- Holds a camera module in the nose of a small quadcopter and frames its lens.
- Datum: the lens axis at the bezel's face; y runs back into the craft, z up.
- Module: body 8 × 8 × 3.4 mm, its front at y = 2.9. The barrel is 6.1 mm across and 1.9 long, with a 0.9 mm glass dome before it. A ribbon leaves at the back.
- Nose opening in the upper shell: 8.9 mm wide at its foot and 8.7 at its top, up to z = 4.7, through a wall that ends at y = 1.0.
- Lower frame: its nose floor has its top at z = −5.1 and its front at y = 1.3, where a moulding stub may stand out 0.5 mm.
- Cradle on that floor: 10.3 mm wide, from y = 2.1 to 6.4, with ribs 10.0 apart halfway along. A stop above lies at z = 5.3.
- The craft flies into walls nose first.
- Yearly need: 200,000.

A polypropylene moulding suits the volume and takes knocks. It has two bodies: a face that shows in the nose opening, and a box behind the wall that can't be pulled out forwards.

The face is 8.3 × 10.4 mm, which leaves 0.2 to 0.3 mm each side in the opening. Below z = −5.1 it thins to a lip of 0.8 mm that hangs in front of the frame's floor and leaves 0.5 mm for the stub.

The box is 10.2 mm square at its front and narrows to 10.1 at its rear for draft, so the cradle's ribs grip it by about 0.15 mm. Its pocket is open to the rear, which lets the module and its ribbon go in from behind and the mould pull straight. Four ribs in the pocket stand 7.8 mm apart and crush a little on the 8 mm body. They start as ramps.

The lens opening is 6.3 mm across. The dome ends 0.1 mm behind the face, so a flat wall meets plastic before glass.

The part in CadQuery (millimetres):

```python
"""Camera bezel. Its origin is the middle of the lens opening, on its face."""

import cadquery as cq

RIM_Z = 14.5
SEAM_Z = 15.8
RIB_DRAFT = 0.6
RIB = 0.9
LEAD_IN = 0.3
BEZEL_W = 8.3
BEZEL_TOP = 24.9
LENS_Z = 20.9
LENS_D = 6.1
BEZEL_T = 0.8                                   # its lip, which clears the stub of the lower frame's gate
CAMERA = 8.0
CAMERA_L = 3.4
CAMERA_PRESS = 0.2
BEZEL_NECK, BEZEL_WALL = 2.1, 0.8               # from its face to its box, and the box's front wall
BEZEL_BOX = LENS_Z - SEAM_Z                     # half its width and height


def pilot(d, mouth, floor):
    """A hole with a lead-in."""
    return (
        cq.Workplane("XY")
        .polyline([(0, mouth), (d / 2 + LEAD_IN * 0.6, mouth), (d / 2, mouth + LEAD_IN), (d / 2, floor), (0, floor)])
        .close()
        .revolve(360, (0, 0, 0), (0, 1, 0))
    )


def bezel_pocket():
    """The module is pressed in to the pocket's floor between four crush ribs, which start as ramps."""
    half, grip, floor = CAMERA / 2 + 0.14, (CAMERA - CAMERA_PRESS) / 2, BEZEL_NECK + BEZEL_WALL
    rib = (
        cq.Workplane("XY")
        .polyline([(grip, floor), (half + 0.1, floor), (half + 0.1, floor + CAMERA_L), (grip, floor + CAMERA_L - 1.2)])
        .close()
        .extrude(RIB / 2, both=True)
    )
    pocket = (
        cq.Workplane("XZ", origin=(0, floor + CAMERA_L, 0))
        .rect(2 * half, 2 * half)
        .extrude(CAMERA_L, taper=RIB_DRAFT)
    )
    for n in range(4):
        pocket = pocket.cut(rib.rotate((0, 0, 0), (0, 1, 0), 90 * n))
    return pocket


bezel = (
    cq.Workplane("XZ", origin=(0, 0, (BEZEL_TOP + RIM_Z) / 2 - LENS_Z))
    .rect(BEZEL_W, BEZEL_TOP - RIM_Z)
    .extrude(-BEZEL_NECK)
    .edges("|Y")
    .fillet(0.3)
    .faces("<Y")
    .edges()
    .chamfer(0.2)
)

# its lip hangs in front of the nose floor
bezel = bezel.cut(
    cq.Workplane("XY", origin=(0, BEZEL_T, -BEZEL_W))
    .box(2 * BEZEL_W, BEZEL_NECK - BEZEL_T, BEZEL_W - BEZEL_BOX, centered=(True, False, False))
)

# the box behind the nose wall
bezel = bezel.union(
    cq.Workplane("ZX", origin=(0, BEZEL_NECK, 0))
    .rect(2 * BEZEL_BOX, 2 * BEZEL_BOX)
    .extrude(BEZEL_WALL + CAMERA_L, taper=RIB_DRAFT)
)

bezel = bezel.cut(bezel_pocket()).cut(pilot(LENS_D + 0.2, 0, BEZEL_NECK + BEZEL_WALL))

result = bezel
```
